Fitters take this cover off a robot joint to reach its electronics, and people beside the arm may bump into it. It closes a barrel 151 mm across whose edge is cut at 19°, highest toward 0°; heights count from the point where the barrel's axis meets the plane of that edge. Six M3 threaded posts stand on a 128 mm circle: their tops are at 23.5 mm at 30° and 330°, 18.5 mm at 90° and 270°, and 8.5 mm at 150° and 210°. Wires arch up to 24 mm, and on the 0° side they turn down 70 mm from the axis. A 2 mm O-ring on the edge must keep out dust and splashes; the lid's screws, M3 x 8 with button heads, seal their own holes under the head. Yearly need: 10,000.

Ten thousand a year pays for a mould, and PC-ABS takes knocks without denting. The mould parts on the slanted rim. The sides have 3° of draft and the wall is 2.8 mm.

The top leans 7°, up toward 0°, where the wires and the tallest posts are. On the axis it leaves about 2 mm over the wires. A 13 mm radius round the top edge gives people no corner to hit there.

Each screw sits in a 6.6 mm pocket that ends on a 2.5 mm floor resting on its post. The posts thus set the lid's height, and the screws can't bend the top. At the rim a skirt laps 1.5 mm over the barrel, and a groove inside it squeezes the O-ring to about 1.5 mm. The skirt is the lower part of a bead that stands 1.8 mm proud of the barrel. Left sharp, the bead's lower outer edge could scrape a hand or an arm, so it has a 0.5 mm radius, with the parting line at the top of that radius.

CAD program (build123d, mm):

```python
"""Large lid. Its z starts at the joint's output face: the brief's heights count from z = 137.5, and 0° lies along +x."""

import math
from functools import cache
from build123d import *

WRIST_2_OFFSET = 119.85
CLEARANCE = {2: 2.4, 3: 3.4, 4: 4.5, 5: 5.5, 6: 6.6, 8: 8.5}
RING_WALL = 1.2
DRAFT = 1.5
WALL_DRAFT = 1
LID_WALL, LID_DRAFT, LID_CROWN, LID_SKIRT = 2.8, 3, 1.5, 1.5
BEAD_OUT, BEAD_HEIGHT = 1.8, 4.6
LID_POCKET, LID_FLOOR = 6.6, 2.5
SOLENOID_ROOM, SOLENOID_HEADROOM = 0.6, 1  # in the relief inside a wrist lid's wall
CORD_SQUEEZED = 1.6
FLANGE_FLOOR = 4
PRELOAD_GAP = 1.5
CLIP_ROOM = 3.2
HUB_COLLAR_HEIGHT = 4.5
WIRE_TUBE = 15
WIRE_WAY = 16
TUBE_NUT = (17, 2)
TUBE_SEAL = (WIRE_TUBE, 21, 3)
STAR_THICK = 1.5
CLUTCH_THICK = 1
PIN_ANGLE = 120
PIN_LENGTH = 15
PIN_TRAVEL = 3
SPRING_FITTED = 8
SOLENOID = 12
SOLENOID_LENGTH = 22
ENCODER_THICK = 2
ENCODER_GAP = 0.5
ENCODER_RECESS = 1.3
ENCODER_HUB = 1.3
ENCODER_SHIM, ENCODER_PILOT = 0.5, 2  # each ring has its own shim, picked in steps of 0.05 to give the gap
READER_HEIGHT = 2.5
PLATE_THICK = 2
PILLAR = 13
SPACER = 9
DRIVE_PLUGS = {"port power": ("Power", -8), "port bus": ("Signal", 19), "centre bus": ("Signal", 40), "centre power": ("Power", 67),
               "brake": ("Brake", 138), "output encoder": ("Sensor", 166), "motor encoder": ("Sensor", 288)}
MOTOR_PLUG_ANGLE = 243


def sin(angle):
    return math.sin(math.radians(angle))


def cos(angle):
    return math.cos(math.radians(angle))


def tan(angle):
    return math.tan(math.radians(angle))


class Size:
    """One size of joint module. Its z runs from the housing's output face toward the lid, its x into the side port."""

    def __init__(self, **sizes):
        self.radius, self.crossing, self.vee = sizes["radius"], sizes["crossing"], sizes["vee"]
        self.rim, self.slope, self.top = sizes["rim"], sizes["slope"], sizes["top"]
        self.lean, self.edge = sizes["lean"], sizes["edge"]
        self.lid_circle, self.posts = sizes["lid_circle"], sizes["posts"]
        self.floor, self.bearing, self.seal = sizes["floor"], sizes["bearing"], sizes["seal"]
        self.spline_width, self.race_width = sizes["spline_width"], sizes["race_width"]
        self.brim, self.bulkhead_thick = sizes["brim"], sizes["bulkhead_thick"]
        self.motor, self.stack, self.winding = sizes["motor"], sizes["stack"], sizes["winding"]
        self.seat, self.bearing_outer, self.bearing_width = self.bearing
        self.front_bearing = self.floor + FLANGE_FLOOR + PRELOAD_GAP
        self.spline = self.front_bearing + self.bearing_width - 0.5
        self.race = self.spline + self.spline_width
        self.deck = self.race + self.race_width + self.brim
        self.cam, self.collar = self.spline + 1.5, self.race + 3
        self.bulkhead = self.deck + self.bulkhead_thick
        self.hub = self.bulkhead - 1.5
        self.rear_bearing = self.hub - self.bearing_width
        self.seal_step = self.rear_bearing - CLIP_ROOM
        self.lip_seal = self.seal_step - self.seal[2]
        self.stator = self.bulkhead + 1 + self.winding
        self.stator_top = self.stator + self.stack
        self.star = self.stator_top + self.winding + 3.5
        self.spring_seat, self.snap = self.stator_top + HUB_COLLAR_HEIGHT, self.star + STAR_THICK + CLUTCH_THICK
        self.spring_room = self.star - CLUTCH_THICK - self.spring_seat
        self.shaft_end, self.set_screw = self.spring_seat - 0.5, self.spring_seat - HUB_COLLAR_HEIGHT / 2
        self.boss = self.star - PIN_TRAVEL
        self.plate = self.boss + PILLAR
        self.plate_top = self.plate + PLATE_THICK
        self.motor_ring = self.plate - READER_HEIGHT - ENCODER_GAP - ENCODER_THICK
        self.output_ring = self.plate_top + READER_HEIGHT + ENCODER_GAP
        self.hub_end = self.motor_ring + ENCODER_RECESS - ENCODER_SHIM
        self.tube_seal = self.hub_end - ENCODER_PILOT - TUBE_SEAL[2]
        self.tube_shoulder = self.output_ring - ENCODER_HUB - ENCODER_SHIM
        self.tube_nut = self.output_ring + ENCODER_THICK
        self.tube_end = self.tube_nut + TUBE_NUT[1] + 0.3
        self.board = self.plate_top + SPACER
        self.pin_circle = self.motor / 2 + 5
        self.pin_floor = self.star - PIN_LENGTH - SPRING_FITTED
        self.ring_seat = self.radius - RING_WALL
        self.plugs = {**DRIVE_PLUGS, "motor": ("Terminal" if self.vee else "Motor", MOTOR_PLUG_ANGLE)}


LARGE = Size(name="Large", radius=75.5, crossing=81, port=81, band=14, crotch=3, blend=35,
             rim=55, slope=19, top=85, lean=7, edge=13, lid_circle=64, posts={30: 35, 90: 30, 150: 20, 210: 20, 270: 30, 330: 35},
             vee=(56.5, 59, 62), clamp_screw=69, port_floor=26, floor=-2, screw_seat=-2,  # bore, neck and rim radius of the toothed flange
             gear_size=32, gear=142, gear_circle=132, race_split=116, race_width=24, roller=5, brim=3.5, flex=82,
             spline_outer=110, spline_circle=100, spline_width=14, screw=5, gear_screw=35, flange_screw=40,
             bearing_name="6005", bearing=(25, 47, 12), seal=(32, 50, 7), seal_lead=3, cam_bore=30, shaft_bore=18, bulkhead_thick=5, wave=(5, 0.4, 2.4, 130),
             motor=102, air_gap=66, rotor_bore=52, stack=36, winding=6, torque=(3.9, 9), wire=2.4,
             board_name="Large", board_radius=41, board_circle=35.5, plug_circle=33, wire_drop=61, arms=4, turns=6,
             grams=dict(flex=330, spline=440, cam=420, outer=950, inner=760, stator=1140, rotor=360))
SMALL = Size(name="Small", radius=45, crossing=55, port=WRIST_2_OFFSET - 55 - 10, band=10, crotch=3, blend=22,
             rim=33, slope=19, top=55.5, lean=2, edge=9, lid_circle=37, posts={60: 30, 180: 30, 300: 30},
             vee=None, port_floor=22.5, floor=-10, screw_seat=-6.5,
             gear_size=20, gear=84, gear_circle=78, race_split=68, race_width=17, roller=3, brim=2.5, flex=51,
             spline_outer=67, spline_circle=59, spline_width=8, screw=3, gear_screw=25, flange_screw=25,
             bearing_name="6804", bearing=(20, 32, 7), seal=(25, 35, 5), seal_lead=2.5, cam_bore=24, shaft_bore=WIRE_WAY, bulkhead_thick=4, wave=(4, 0.3, 2.2, 65),
             motor=60, air_gap=41, rotor_bore=34, stack=13, winding=4, torque=(0.55, 1.4), wire=1.4,
             board_name="Small", board_radius=32.5, board_circle=27.5, plug_circle=23, wire_drop=39, arms=3, turns=1,
             grams=dict(flex=70, spline=100, cam=100, outer=210, inner=190, stator=205, rotor=50))
UP = (Align.CENTER, Align.CENTER, Align.MIN)
DOWN = (Align.CENTER, Align.CENTER, Align.MAX)


def polar(radius, angle, z=0):
    return Vector(radius * cos(angle), radius * sin(angle), z)


def around(radius, angles, z=0, turn=Location()):
    return [Rot(0, 0, angle) * Pos(radius, 0, z) * turn for angle in angles]


def rim_plane(s, lift=0):
    return Plane((0, 0, s.crossing + s.rim + lift), (cos(s.slope), 0, sin(s.slope)), (-sin(s.slope), 0, cos(s.slope)))


@cache
def lid_dome(s, inset):
    """The lid's drafted side, crowned top and rounded edge, inset by a wall for the room inside."""
    rim, top = s.crossing + s.rim, s.crossing + s.top
    side, wide = s.radius - 0.4 - inset, 1.5 * (s.radius - s.edge)
    with BuildPart() as crown:
        with BuildSketch(Plane.XZ):
            with BuildLine():
                arc = Bezier((0, 0), (wide / 2, 0), (wide, -LID_CROWN * 1.5 ** 2))
                Polyline(arc @ 1, (wide, 60), (0, 60), (0, 0))
            make_face()
        revolve(axis=Axis.Z)
    with BuildPart() as dome:
        with Locations((s.radius * tan(s.slope) * tan(LID_DRAFT), 0, rim)):
            Cone(side + 50 * tan(LID_DRAFT), side - 50 * tan(LID_DRAFT), 100)
        with Locations(Pos(0, 0, top - inset) * Rot(0, -s.lean, 0)):
            add(crown.part, mode=Mode.SUBTRACT)
        fillet(dome.edges().filter_by(GeomType.BSPLINE), s.edge - inset)
    return dome.part


@cache
def rim_disc(s, radius, low, high, edge=0, foot=0):
    """A round of the barrel's plan between two planes parallel to the slanted rim."""
    with BuildPart() as disc:
        with Locations((0, 0, s.crossing + s.rim)):
            Cylinder(radius, 2 * s.radius)
        split(bisect_by=rim_plane(s, high), keep=Keep.BOTTOM)
        if edge:
            fillet(disc.edges().filter_by(GeomType.ELLIPSE), edge)
        split(bisect_by=rim_plane(s, low))
        if foot:
            fillet(disc.faces().filter_by(GeomType.PLANE).sort_by(Axis.Z)[0].edges(), foot)
    return disc.part


def lid_seats(s):
    return [Pos(polar(s.lid_circle, angle, s.plate_top + post + LID_FLOOR)) for angle, post in s.posts.items()]


@cache
def lid_outside(s):
    with BuildPart() as lid:
        add(lid_dome(s, 0))
        split(bisect_by=rim_plane(s, 1))
        add(rim_disc(s, s.radius + BEAD_OUT, 0, BEAD_HEIGHT, edge=1.6, foot=0.5))  # the mould parts at the top of the lower radius
        with Locations(*lid_seats(s)):
            Cone(LID_POCKET / 2, LID_POCKET / 2 + 20 * tan(DRAFT), 20, align=UP, mode=Mode.SUBTRACT)
    return lid.part


@cache
def lid_room(s):
    """The lid's hollow with its screw bosses, skirt and O-ring groove"""
    boss, relief = LID_POCKET / 2 + 1.7, SOLENOID / 2 + SOLENOID_ROOM
    with BuildPart() as groove:
        add(rim_disc(s, s.radius + 0.2, -12, LID_SKIRT + CORD_SQUEEZED))
        add(rim_disc(s, s.radius - 2.2, LID_SKIRT, 5), mode=Mode.SUBTRACT)
    with BuildPart() as room:
        add(lid_dome(s, LID_WALL))
        if s is SMALL:
            with Locations(*around(s.pin_circle, [PIN_ANGLE], s.plate_top + SOLENOID_LENGTH + SOLENOID_HEADROOM)):
                Cone(relief + 20 * tan(WALL_DRAFT), relief, 20, align=DOWN)
        split(bisect_by=rim_plane(s, -1))
        add(groove.part)
        with Locations(*(seat * Pos(0, 0, -LID_FLOOR) for seat in lid_seats(s))):
            Cone(boss, boss + 20 * tan(DRAFT), 20, align=UP, mode=Mode.SUBTRACT)
            Cone(CLEARANCE[3] / 2 + 0.05, CLEARANCE[3] / 2, LID_FLOOR, align=UP)
    return room.part


s = LARGE

with BuildPart() as lid:
    add(lid_outside(s))
    add(lid_room(s), mode=Mode.SUBTRACT)

result = lid.part
```
